Four a year: the hub that joins a drum wheel to its axle on a mining robot. Zero is the wheel's inner face; count outward.

The wheel has two 3 mm side discs, at 0 to 3 and 103 to 106. The inner one has a 52 mm centre hole, the outer one 36 mm. Each has four 5.5 mm holes on a 64 mm circle for M5 screws put in from outside the wheel. The 20 mm axle ends at 50, with a 6 mm key up to 42.5. A sprocket's hub, 45 mm in diameter, sits on the axle and ends at +5, inside the wheel.

A 3 mm cap closes the outer end; an M8 screw passes through it into the axle. The cap has a 25.8 mm spigot, 4 mm long, and must not stand beyond 112, the robot's width limit. The wheel takes up to 70 N m. Loose soil and stones.

The discs are 100 mm apart, so one long hub holds both true to the axle. I turn it from 6061 bar.

Two 76 mm flanges, 8 mm thick, stand just inside the discs, tapped M5 on the 64 mm circle. The hub's ends locate the discs: 51.8 mm at the inner end and 35.8 mm at the outer. Between the flanges the body is 35.8 mm thick.

The inner end has a recess 46 mm in diameter and 5 mm deep, where the sprocket's hub enters. Without it the wheel would sit 5 mm further out and break the width limit. The 20 mm bore runs from 5 to 51, 1 mm past the axle, so the end screw pulls the hub home. Beyond that it opens to 26 mm for the screw and the cap's spigot. The hub ends at 109, and the cap at 112.

The keyway is 6 mm wide and broached. At 70 N m the key presses with 7 kN on about 86 mm², or 81 MPa.

CAD program (CadQuery, mm):

```python
"""Wheel hub."""

import cadquery as cq

PLATE = 3
LEAD_IN = 0.5
KEYWAY_DEPTH = {5: 2.3, 6: 2.8}  # in a hub, DIN 6885
DRUM_W = 100
WHEEL_W = DRUM_W + 2 * PLATE
HUB_D, HUB_FLANGE_D, HUB_FLANGE_T, HUB_PCD = 36, 76, 8, 64
HUB_NOSE = 3
HUB_SEAT = 46
HUB_RELIEF_D = 26
WHEEL_SPROCKET_D = 45
HUB_PILOT_D, HUB_RECESS_D, HUB_RECESS = 52, WHEEL_SPROCKET_D + 1, 5  # the sprocket reaches into the wheel's hub, which keeps the cap's end at 112, the robot's width limit
AXLE_D = 20

r, pilot, flange, c = HUB_D / 2 - 0.1, HUB_PILOT_D / 2 - 0.1, HUB_FLANGE_D / 2, LEAD_IN
end, seat, keyway_top = WHEEL_W + HUB_NOSE, HUB_RECESS + HUB_SEAT, AXLE_D / 2 + KEYWAY_DEPTH[6]
faces = (PLATE, PLATE + HUB_FLANGE_T, WHEEL_W - PLATE - HUB_FLANGE_T, WHEEL_W - PLATE)

hub = (
    cq.Workplane("XZ")
    .polyline([
        (AXLE_D / 2 + c, HUB_RECESS), (HUB_RECESS_D / 2, HUB_RECESS), (HUB_RECESS_D / 2, 0), (pilot - c, 0), (pilot, c), (pilot, faces[0]),
        (flange, faces[0]), (flange, faces[1]), (r, faces[1]), (r, faces[2]), (flange, faces[2]), (flange, faces[3]), (r, faces[3]), (r, end - c), (r - c, end),
        (HUB_RELIEF_D / 2 + c, end), (HUB_RELIEF_D / 2, end - c), (HUB_RELIEF_D / 2, seat), (AXLE_D / 2, seat), (AXLE_D / 2, HUB_RECESS + c),
    ])
    .close()
    .revolve(360, (0, 0, 0), (0, 1, 0))
)

keyway = (
    cq.Workplane("XY", origin=(0, 0, HUB_RECESS))
    .box(keyway_top, 6, HUB_SEAT, centered=(False, True, False))
)
hub = hub.cut(keyway)  # keyway DIN 6885

holes = cq.Workplane("XY").polarArray(HUB_PCD / 2, 45, 360, 4).circle(2.5).extrude(end)
hub = hub.cut(holes)

result = hub
```
